The remote's on/off button sits in the middle of its deck, large enough to find by feel. It works a latching switch that needs a 2.5 mm stroke.

Zero is the top of the switch's stem when released. The stem is 3 mm square. The switch's body, 7 × 7 mm, has its top at −4.8 mm, and the circuit board lies at −12 mm. The deck round the button is at about −0.6 mm outside. Its inner face slopes from −1.7 mm at the front to −2.4 mm at the rear. The hole is 16.1 mm across and concentric with the stem.

Fully pressed, the button should come about level with the deck, so that it cannot be left half pushed. It has to stay captive under the deck if it comes off the stem. It is fitted to the board before the housing goes over. Finger loads only; 100,000 a year.

The stroke settles the height: the face stands at +1.8 mm, about 2.4 mm above the deck, and a full press brings it level.

The button is a hollow ABS moulding, 15.5 mm across, with 0.3 mm a side in its hole. Walls of 1.2 mm and a 1.4 mm face avoid a thick lump that would sink as it cools. The hollow is 13.1 mm wide, so the skirt passes outside the switch's body when pressed.

In the middle a 6 mm boss holds a square socket, 2.96 mm wide and 2 mm deep, pressed on the stem. The boss ends at −2 mm. After 2.5 mm of travel it is at −4.5 mm, still 0.3 mm above the switch.

A flange of 17.5 mm at the skirt's foot is wider than the hole and keeps the button in. Its top lies at −2.7 mm, just under the lowest part of the deck, so it does not rub when released.

CAD program (CadQuery, mm):

```python
"""Power button. From its stem's top."""

import math
import cadquery as cq

DRAFT = 1
PRESS = 0.04
POWER_D = 15.5
POWER_TOP = 41.8
PCB_TOP = 28
LATCHING_OUT = 12
LATCHING_STEM = 3


def tan(degrees):
    return math.tan(math.radians(degrees))


def peg(d, z0, z1):
    """A drafted round boss or core pin, d across at z0, narrowing toward z1."""
    h = abs(z1 - z0)
    cone = cq.Solid.makeCone(d / 2, d / 2 - h * tan(DRAFT), h, cq.Vector(0, 0, z0), cq.Vector(0, 0, z1 - z0))
    return cq.Workplane(obj=cone)


high, low = POWER_TOP - PCB_TOP - LATCHING_OUT, -3.6
stem = LATCHING_STEM - PRESS

result = (
    peg(POWER_D, low + 0.9, high)
    .faces(">Z").edges().fillet(0.8)
    .union(peg(POWER_D + 2, low, low + 0.9))
    .cut(peg(POWER_D - 2.4, low, high - 1.4))
    .union(peg(LATCHING_STEM + 3, high - 1.4, -2))
    .cut(cq.Workplane("XY").rect(stem, stem).extrude(-2))  # the switch's 3 mm square stem
)
```
